A 35 mm long stator core for a 9,000 rpm, six-pole servo motor is built up from this sheet, a million of which are needed a year. Measured from the motor's axis, the core sits by shrinkage in a 48 mm aluminium bore that runs 80 K above room temperature, and surrounds a rotor 25.5 mm across whose magnets give about 0.95 T; the end insulators locate on it with three 1.9 mm pegs at 21.8 mm radius, 120 degrees apart, each behind a tooth. Nine tooth coils are wound in place by a needle that needs a 1.7 mm way in, each lying from 15.35 to 19.7 mm along its tooth and 2.05 mm thick a side, over a 0.25 mm liner, with a further 0.25 mm of insulation closing the slot inside the coils.

Six poles at 9,000 rpm make 450 Hz, so eddy losses call for thin sheet: 0.35 mm M270-35A. A progressive die suits a million a year, and bonding varnish on the strip joins the stack.

The bore is 26.5 mm, 0.5 mm clear of the rotor all round. Each tooth gathers the flux of 9.25 mm of bore, so at 4.8 mm wide it carries 0.95 × 9.25 / 4.8 = 1.8 T, about as much as this steel takes.

The tooth tips end at 14.8 mm, which leaves 0.55 mm for the two layers of insulation before the coil. The coil's outer corner comes to 20.1 mm in the slot's direction; with the liner that sets the flat slot floor at 20.4 mm. A 2 mm mouth lets the needle through.

The outside is 48.06 mm. Heat takes back about 0.04 mm of that interference and the rest still grips. The 2 mm peg holes lie behind teeth, where the iron is deepest.

The part in CadQuery (millimetres):

```python
"""Stator lamination."""

import math
import cadquery as cq

SHEET = 0.35
STATOR_D = 48
STATOR_BORE = 26.5
SLOTS = 9
SHRINK_FIT = 0.06  # the housing, 80 K warmer, takes 0.04 of it back
TOOTH, TOOTH_ROOT, SLOT_FLOOR, SLOT_GAP, SLOT_R = 4.8, 14.8, 20.4, 2, 0.4  # deep tooth tips give the winding its inductance
PEG_AT = 21.8
PEG_HOLE = 2
PEGS = 3


def polar(radius, degrees):
    return radius * math.cos(math.radians(degrees)), radius * math.sin(math.radians(degrees))


def beside_tooth(along, off):
    """A point given along and off a tooth's middle line, in the frame of the slot that follows it; the slot lies on +x."""
    c, s = polar(1, 180 / SLOTS)
    return along * c + off * s, off * c - along * s


def slot_side():
    """One side of a slot: mouth, lip, root of the tooth's tip, floor."""
    c, s = polar(1, 180 / SLOTS)
    lip = ((TOOTH_ROOT - SLOT_GAP / 2 * s) / c, -SLOT_GAP / 2)
    return [(STATOR_BORE / 2 - 1, -SLOT_GAP / 2), lip, beside_tooth(TOOTH_ROOT, TOOTH / 2), beside_tooth((SLOT_FLOOR - TOOTH / 2 * s) / c, TOOTH / 2)]


def slot_cutter():
    side = slot_side()
    return (
        cq.Workplane("XY")
        .polyline(side + [(x, -y) for x, y in side[::-1]])
        .close()
        .extrude(SHEET)
        .edges("|Z")
        .filter(lambda e: e.Center().x > STATOR_BORE / 2)
        .fillet(SLOT_R)
    )


sheet = (
    cq.Workplane("XY")
    .circle((STATOR_D + SHRINK_FIT) / 2)
    .circle(STATOR_BORE / 2)
    .extrude(SHEET)
)

slot = slot_cutter()
for i in range(SLOTS):
    sheet = sheet.cut(slot.rotate((0, 0, 0), (0, 0, 1), (i + 0.5) * 360 / SLOTS))

pegs = cq.Workplane("XY").polarArray(PEG_AT, 0, 360, PEGS).circle(PEG_HOLE / 2).extrude(SHEET)

result = sheet.cut(pegs)
```
